This is the fixed axle of a bicycle front hub, 50,000 a year, used in rain and limited to 25 g. Measured from its middle, it carries two ball bearings whose inner rings (9 mm bore, 11.5 mm outside, 5 mm wide, 0.2 mm edge radius) have their inner faces at 32.5 mm each way; beyond them slide end caps with a 9 mm bore, each holding an O-ring of 8.5 mm bore and 1 mm cord, and the fork's 9 mm slots begin at 50 mm in tips at least 5 mm thick, which the skewer must clamp without touching the axle's ends. A 5 mm skewer rod passes through and squeezes the inner rings toward each other with up to 7 kN, while each bearing pushes up on the axle with 500 N.

Bending decides the material. With the fork carrying the stub 17.9 mm outside the bearing's middle, the journal sees 500 x 17.9 / 63.3 = 141 MPa. Aluminium 7075-T6 yields at about 500 MPa and gives an axle of about 20 g; steel would weigh 56 g.

It is turned from drawn tube, whose 5.2 mm bore clears the skewer without drilling, then tumbled and clear anodised with the journals masked. The middle is 11.5 mm across, the same as the inner rings, so its shoulders back them fully and touch nothing that turns. At 7 kN the shoulders carry about 205 MPa.

The journals are 8.99 mm, a sliding fit. They stop 0.5 mm inside the bearing's outer face and step down to 8.95 mm stubs, so bearings and caps pass freely. The ends lie at 54 mm, 4 mm into the fork tips. Each has a rounded 20 degree nose that starts at about 7.6 mm, small enough to enter the O-ring without cutting it.

The model, in FreeCAD:

```python
"""Axle."""

from math import radians, tan

import FreeCAD as App
import Part
from FreeCAD import Vector

WIDTH = 100
STUB_D, STUB_LENGTH = 8.95, 4
SKEWER_BORE = 5.2
BEARING_BORE = 9
BEARING_W = 5
INNER_LAND_D = 11.5
SHOULDER_Z = 32.5  # inner face of each bearing
BEARING_OUT_Z = SHOULDER_Z + BEARING_W
LEAD_IN = 0.3  # length of the taper from each journal down to its stub
TOOL_R = 0.2  # corner between each journal and its shoulder
AXLE_END_Z, BORE_CHAMFER = WIDTH / 2 + STUB_LENGTH, 0.3
NOSE_LENGTH, NOSE_ANGLE, NOSE_R = 1.1, 20, 0.4  # the stub's rounded end leads into the O-ring
AXLE_D = INNER_LAND_D  # between the bearings; its shoulders bear on the inner rings only
JOURNAL_D = BEARING_BORE - 0.01  # the middle of g6: the 689 inner ring stands still and slides on
JOURNAL_END_Z = BEARING_OUT_Z - 0.5
AXLE_OUTSIDE = [
    (AXLE_D / 2, SHOULDER_Z, 0),
    (JOURNAL_D / 2, SHOULDER_Z, TOOL_R),
    (JOURNAL_D / 2, JOURNAL_END_Z, 0),
    (STUB_D / 2, JOURNAL_END_Z + LEAD_IN, 0),
    (STUB_D / 2, AXLE_END_Z - NOSE_LENGTH, NOSE_R),
    (STUB_D / 2 - NOSE_LENGTH * tan(radians(NOSE_ANGLE)), AXLE_END_Z, NOSE_R),
]
AXLE_INSIDE = [
    (SKEWER_BORE / 2, AXLE_END_Z - BORE_CHAMFER, 0),
    (SKEWER_BORE / 2 + BORE_CHAMFER, AXLE_END_Z, 0),
]


def circle_at(shape, r, z):
    """The circular edges of radius r about the z axis at height z."""
    return [
        edge
        for edge in shape.Edges
        if isinstance(edge.Curve, Part.Circle)
        and abs(edge.Curve.Radius - r) < 1e-4
        and edge.Curve.Center.distanceToPoint(Vector(0, 0, z)) < 1e-4
    ]


def turned(outside, inside):
    """The solid between two rows of corners, with their radii, mirrored about z = 0."""
    corners = outside + inside[::-1]
    corners += [(r, -z, radius) for r, z, radius in corners[::-1]]
    points = [Vector(r, 0, z) for r, z, _ in corners]
    face = Part.Face(Part.makePolygon(points + points[:1]))
    solid = face.revolve(Vector(0, 0, 0), Vector(0, 0, 1), 360)
    for r, z, radius in corners:
        if radius:
            solid = solid.makeFillet(radius, circle_at(solid, r, z))
    return solid


result = turned(AXLE_OUTSIDE, AXLE_INSIDE)
Part.show(result)
```
